A status light must travel from an LED on a host circuit board, round a corner and through a fan module to its front. Datum: axis of the module's corner hole; z = 0 at the fan's front face, z toward the rear, y down.

- Corner hole: 3.5 mm, through parts from z = −11.65 to 28, narrowing to 3.36 mm at z = −11.65 and widening to 3.8 mm at z = 28. The part goes in from the rear.
- Front hole: 3.1 mm, from z = −11.65 to −15.55. It must grip the part, and the light should be visible from the side.
- LED: faces up at y = 30, z = 48.
- Rear support: an eye with a bore of at least 2.2 mm, along z at y = 26, its end face at z = 45.8.
- Air up to 60 °C; 100,000 a year.

The path needs one right-angle bend, and a wide one keeps more light inside. I use a 16 mm bend radius on a 4.4 mm round section. Ahead of the bend, the pipe tapers over 8 mm to 3 mm, which passes through the corner hole.

Clear polycarbonate suits the 60 °C air. It is moulded in a polished tool, parted in the plane of the bend. The gate is on the back, away from both optical ends.

The foot ends at y = 29, 1 mm above the LED. A 2 mm peg enters the eye, and the pipe's underside lands on the eye's end face, so the foot stays over the LED and the push-in depth is fixed.

At the front, four ribs 0.5 mm wide span 3.35 mm and crush in the 3.1 mm hole. They pass the corner hole behind it with almost no room at its narrow end, 3.36 mm wide, so they may start to rub just before they grip. The domed tip stands 1.65 mm proud, so it can be seen from the side.

The part in FreeCAD (millimetres):

```python
"""Light pipe. Its z is the fan's; it lies on the axis of the upper left hole."""

import FreeCAD as App
import Part
from FreeCAD import Vector

FAN_DEPTH = 28
HOLE_PITCH = 32
SPACER_L = 5
SHEET = 0.15
PIPE_SEAT_Z = 6.5
PIPE_D, PIPE_TIP, PIPE_TIP_R, PIPE_HEEL_D, PIPE_BEND_R, PIPE_RUN = 3, 17.2, 1.4, 4.4, 16, 4
RIB_D, RIB_W, RIB_L = 3.35, 0.5, 2  # crush ribs
PIPE_TAPER_L = 8
PIPE_FOOT = 13
PEG_D = 2
PEG_L = 8
PEG_Y = 10
BIG = 100
CORNER = HOLE_PITCH / 2

heel = FAN_DEPTH + PIPE_RUN
knee = heel + PIPE_BEND_R

rib_z = -SPACER_L - SHEET - PIPE_SEAT_Z - RIB_L
ribs = Part.makeCylinder(RIB_D / 2, RIB_L, Vector(0, 0, rib_z))
ribs = ribs.makeChamfer(
    RIB_W / 2, [e for e in ribs.Edges if e.BoundBox.ZMax < rib_z + 0.01]
)
cross = Part.makeBox(BIG, RIB_W, BIG, Vector(-BIG / 2, -RIB_W / 2, -BIG / 2)).fuse(
    Part.makeBox(RIB_W, BIG, BIG, Vector(-RIB_W / 2, -BIG / 2, -BIG / 2))
)
ribs = ribs.common(cross)

section = Part.Face(Part.Wire(Part.makeCircle(PIPE_HEEL_D / 2, Vector(0, 0, heel))))
bend = section.revolve(Vector(0, PIPE_BEND_R, heel), Vector(-1, 0, 0), 90)
foot = Part.makeCylinder(
    PIPE_HEEL_D / 2,
    CORNER + PIPE_FOOT - PIPE_BEND_R,
    Vector(0, PIPE_BEND_R, knee),
    Vector(0, 1, 0),
)

shaft = Part.makeCylinder(
    PIPE_D / 2, heel - PIPE_TAPER_L + PIPE_TIP, Vector(0, 0, -PIPE_TIP)
)
shaft = shaft.makeFillet(
    PIPE_TIP_R, [e for e in shaft.Edges if e.BoundBox.ZMax < -PIPE_TIP + 0.01]
)
taper = Part.makeCone(
    PIPE_D / 2, PIPE_HEEL_D / 2, PIPE_TAPER_L, Vector(0, 0, heel - PIPE_TAPER_L)
)

# peg that keeps the foot over the host's LED
peg = Part.makeCylinder(PEG_D / 2, PEG_L, Vector(0, CORNER + PEG_Y, knee - PEG_L))

result = shaft.multiFuse([taper, bend, foot, ribs, peg]).removeSplitter()
Part.show(result)
```
